Each folding propeller blade of a drone swings on a pin between a hub below and a plate above. Heights are from the hub's top face.

Interfaces:
- Hub: aluminium, 6 mm thick, with an 8 mm hole. A recess 11.4 mm across and 1.5 deep surrounds it underneath. The motor covers that face, so nothing may stand out.
- Blade: brass-bushed eye, bore 8 mm, from 0.5 to 13.5. It turns by hand through 92° each way.
- Plate: from 15.2 to 19.2, with an 8 mm reamed hole. It lifts off for a blade change.
- An M5 bolt with 7.5 mm under its head enters from above and holds the plate down.

Duty: 2.9 kN sideways from the blade at 4,500 rpm, 140 N of spring force along the pin, rain and grit. 2,400 a year.

Held at one end only, the pin would take the blade's whole 2.9 kN as a cantilever, so I let it reach through the plate and end flush with its top. As a beam between hub and plate it then sees about 200 MPa at the start of the thread, which hardened 420 steel bears easily. The same steel resists rust and wear from the eye.

The pin is turned and tapped with stock on the shank, hardened, then ground to two sizes. The lower seat is 8.03 mm, a press fit in the hub. The rest is 7.97 mm, so blade and plate slide on.

A head 11 mm across, 1.3 thick, sits in the recess and stays 0.2 mm inside the hub's face. It takes the bolt's pull, so the press fit only has to stop rotation. A narrow relief above the head lets the wheel run out. The M5 thread is 9.5 mm deep, and the tip is chamfered for the blade.

The part in OpenSCAD (millimetres):

```openscad
// Blade pin.

$fn = 96;

PIN_PLAY = 0.03;
PIN_DRILL = 4.2;
PIN_TAP = 9.5;
HUB_T = 6;
ROOT_T = 13;
WASHER = [8.4, 16, 0.5];
SPRING_GAP = 1.2;
// the blade's pin is pressed up into the hub, and washers, blade and plate are stacked on it
PIVOT_D = 8;
PIVOT_PRESS = 0.03;
PIVOT_HEAD = [11, 1.5];
BOLT_M = 5;
HUB_GAP = ROOT_T + 2 * WASHER[2] + SPRING_GAP;
HUB_PLATE_T = 4;

// from the hub's top face
PIVOT_TOP = HUB_GAP + HUB_PLATE_T;
PIVOT_SEAT = PIVOT_HEAD[1] - HUB_T;

eps = 0.01;


// From the tip to the head; the pin takes the blade's pull in double shear, between hub and plate.
module pivot_outside() {
    r = (PIVOT_D - PIN_PLAY) / 2;
    seat = (PIVOT_D + PIVOT_PRESS) / 2;
    head = PIVOT_HEAD[0] / 2;

    rotate_extrude()
        polygon([
            [0, PIVOT_TOP],
            [r - 0.6, PIVOT_TOP],
            [r, PIVOT_TOP - 0.6],
            [r, WASHER[2]],
            [seat, 0],
            [seat, PIVOT_SEAT + 1],
            [PIVOT_D / 2 - 0.3, PIVOT_SEAT + 1],
            [PIVOT_D / 2 - 0.3, PIVOT_SEAT],
            [head, PIVOT_SEAT],
            [head, 0.2 - HUB_T],
            [0, 0.2 - HUB_T]
        ]);
}


module pin() {
    difference() {
        pivot_outside();
        translate([0, 0, PIVOT_TOP - PIN_TAP])
            cylinder(d = BOLT_M, h = PIN_TAP + eps);
        translate([0, 0, PIVOT_TOP - PIN_TAP - 2])
            cylinder(d = PIN_DRILL, h = PIN_TAP + 2 + eps);
    }
}

pin();
```
